- Keeps a lithium pouch cell quiet, and off the solder and parts of the circuit board above it, in a toy aircraft.
- Datum: centre of the cell's top face; X forward.
- Cell: 19 long, 15 wide, edges rounded to 2 mm. Its rear 3.2 mm steps down by 2.5.
- Board: underside 1.4 above the datum, with parts up to 0.7 tall over the cell's flat.
- Two sharp solder pins at X = −7.0, Y = ±1.0 reach 0.5 below the board.
- The cell may swell by 0.7 in service.
- It has to stay on the cell while the cell is turned over and fitted.
- Weight counts in tenths of a gram.
- 100,000 a year.

Foam yields round the parts and gives way as the cell swells, which a solid spacer would not. Self-adhesive strip needs no separate glue, and a steel-rule die blanks it in one stroke.

The pad is 1.9 mm thick for a 1.8 mm gap, so it is just nipped when the body closes. The brief's gap of 1.4 mm is too small: over the tallest parts, the full 0.7 mm of swelling would leave the foam no room, 1.4 − 0.7 − 0.7 = 0, and the parts would press into the swollen cell. The designer of the lower shell is therefore asked to set the floor under the cell 0.4 mm lower, which makes the gap 1.8 mm and still keeps the belly 1.4 mm off the ground. That leaves 1.8 − 0.7 − 0.7 = 0.4 mm for the foam over the tallest parts. Soft foam squeezed to a fifth needs 1.9 / 5 = 0.38 mm, so it only just fits, which is to be tested.

The cell's flat runs from the rear step at −6.3 to the front rounding at 7.5. The main field is 13.6 mm long, which fills it, and 12 mm wide, which laps 0.5 mm over each rounded side.

The pins lie behind the flat, above the step. A tongue 2.4 mm long and 3.6 mm wide reaches back under them. All corners have a 1 mm radius.

The model, in CadQuery:

```python
"""Battery pad, its adhesive face on z = 0; the origin is the middle of the main field, 0.6 ahead of the datum on the cell."""

import cadquery as cq

PAD = (13.6, 12, 1.9)  # thickness for a gap of 1.8 between cell and board
PAD_R = 1
PAD_TONGUE = (2.4, 3.6)  # length and width; covers the two solder pins


def pad_corners():
    front, side, tip, neck = PAD[0] / 2, PAD[1] / 2, -PAD[0] / 2 - PAD_TONGUE[0], PAD_TONGUE[1] / 2
    left = [(front, side), (-front, side), (-front, neck), (tip, neck)]
    return left + [(x, -y) for x, y in left[::-1]]


def make_cell_pad():
    return (
        cq.Workplane("XY")
        .polyline(pad_corners())
        .close()
        .extrude(PAD[2])
        .edges("|Z")
        .fillet(PAD_R)
    )


result = make_cell_pad()
```
